Needed: 20 a year of the beam that joins the two side rails of a small rover, used alike at front and rear. The rails lie across its top, 20 mm wide, with centre lines at y = ±74 mm from the beam's middle; each holds an M5 nut whose thread lies 0.3 to 5.3 mm above the joint. The tyres' inner faces are at y = ±87. At the rear, the beam also takes M5 screws at y = ±7 on top, at y = 32 and 50 at mid-height of the back, and at y = ±74 at mid-height of the front. A caster bracket loads it there with 35 N upward, 58 mm behind its centre line. Nothing may hang below the underside, which passes over debris.

Most of the screws sit at mid-face, so 20 × 20 slotted profile in 6063-T6 takes them all with sliding nuts. One part then serves front and rear. It is sawn to 168 mm, which ends flush with the rails' outer faces and leaves 3 mm to each tyre.

Only the two rail bolts need machining. Each has a 5.5 mm hole right through, and a 9.5 mm counterbore from below, 6.1 mm deep. That depth reaches the slot's floor, so the bolt clamps on the solid core and not on the slot's thin lips. It also hides a 5 mm cap head on a 0.6 mm washer, with 0.5 mm to spare under the beam. An M5 × 20 bolt then reaches 5.5 mm into the rail, enough to fill the nut's thread.

The model, in FreeCAD:

```python
"""Cross member."""

import math

import FreeCAD as App
import Part
from FreeCAD import Vector

M5_CLEAR = 5.5
PROFILE, PROFILE_R, PROFILE_CORE_D = 20, 1.5, 4.2
SLOT_MOUTH, SLOT_STEP_W, SLOT_STEP_H, SLOT_LIP = 6.2, 7.2, 0.5, 1.8
SLOT_W, SLOT_SHOULDER, SLOT_DEPTH, SLOT_FLOOR = 11, 3.4, 6.1, 5.6
RAIL_Y = 74
CROSS_L = 2 * RAIL_Y + PROFILE
BOLT_BORE_D = 9.5


def hole(d, span, places):
    """Cylinders that stand square to the XY plane, between two heights over it."""
    return [Part.makeCylinder(d / 2, span[1] - span[0], Vector(x, y, span[0])) for x, y in places]


def both(half):
    return (-half, half)


def profile_section(y):
    half = PROFILE / 2
    flank = [(SLOT_STEP_W, 0), (SLOT_STEP_W, SLOT_STEP_H), (SLOT_MOUTH, SLOT_STEP_H), (SLOT_MOUTH, SLOT_LIP), (SLOT_W, SLOT_LIP), (SLOT_W, SLOT_SHOULDER), (SLOT_FLOOR, SLOT_DEPTH)]
    slot = [(-w / 2, half - depth) for w, depth in flank] + [(w / 2, half - depth) for w, depth in reversed(flank)]

    # one side of the profile: the slot, the corner and the run to the next slot
    flat = half - PROFILE_R
    bend = flat + PROFILE_R * math.sqrt(0.5)
    side = Part.makePolygon([Vector(x, y, z) for x, z in slot + [(flat, half)]]).Edges
    side.append(Part.Arc(Vector(flat, y, half), Vector(bend, y, bend), Vector(half, y, flat)).toShape())
    side.append(Part.LineSegment(Vector(half, y, flat), Vector(half, y, SLOT_STEP_W / 2)).toShape())

    edges = [e.rotated(Vector(0, 0, 0), Vector(0, 1, 0), 90 * i) for i in range(4) for e in side]
    return Part.Face(Part.Wire(edges))


member = profile_section(-CROSS_L / 2).extrude(Vector(0, CROSS_L, 0))
core = Part.makeCylinder(PROFILE_CORE_D / 2, CROSS_L, Vector(0, -CROSS_L / 2, 0), Vector(0, 1, 0))
member = member.cut(core)

# the corner bolts are sunk to the slot's floor, so that they clamp the solid core
bolts = [(0, y) for y in both(RAIL_Y)]
for tool in hole(M5_CLEAR, both(PROFILE / 2), bolts):
    member = member.cut(tool)
for tool in hole(BOLT_BORE_D, (-PROFILE / 2, SLOT_DEPTH - PROFILE / 2), bolts):
    member = member.cut(tool)

result = member.removeSplitter()
Part.show(result)
```
